- Job: brace the two inner long members of a welded machine base, so that they share load and stay parallel.
- Neighbours: two parallel 80 x 80 mm steel tubes with 10 mm corner radii. Their centre lines are 990 mm apart, so their facing sides are 910 mm apart. The brace meets both at right angles, flush at top and bottom.
- Load: a 125 kg cabinet rests half on one long member. Each brace passes on up to 300 N vertically.
- Environment: dry factory floor, underside 145 mm above it.
- Needed: 60 a year, two per machine.

Flush faces on 80 mm neighbours call for the same 80 x 80 mm tube with 10 mm corners. I take it in S235, which welds without preparation, and saw it square to 910 mm.

The wall is 5 mm. If one end carries 300 N over the full length, the moment is 300 x 910 = 273,000 N mm. On a section modulus of about 33,000 mm³ that gives 8 MPa, so strength doesn't govern; the wall also takes the all-round weld easily, which at top and bottom fills the neighbours' rounded corners.

Welding seals both ends, and the trapped air would blow through the last bit of seam. A 4.5 mm vent in the middle of the underside lets it out. There it collects no dust or liquid from above. Nothing else is drilled.

The part in FreeCAD (millimetres):

```python
"""Cross tube."""

import FreeCAD as App
import Part
from FreeCAD import Vector

TUBE = 80
TUBE_WALL = 5
TUBE_R = 10
VENT_D = 4.5
INNER_Y = 495
CROSS_L = 2 * INNER_Y - TUBE


def rounded_bar(w, h, r, length):
    bar = Part.makeBox(length, w, h, Vector(-length / 2, -w / 2, -h / 2))
    return bar.makeFillet(r, [e for e in bar.Edges if abs(e.CenterOfMass.x) < 0.001])


def box_tube(w, h, wall, r, length):
    outer = rounded_bar(w, h, r, length)
    inner = rounded_bar(w - 2 * wall, h - 2 * wall, r - wall, length)
    return outer.cut(inner)


def base_tube(length):
    tube = box_tube(TUBE, TUBE, TUBE_WALL, TUBE_R, length)
    vent = Part.makeCylinder(VENT_D / 2, TUBE_WALL, Vector(0, 0, -TUBE / 2))  # weld vent
    return tube.cut(vent)


length = CROSS_L

result = base_tube(length)
Part.show(result)
```
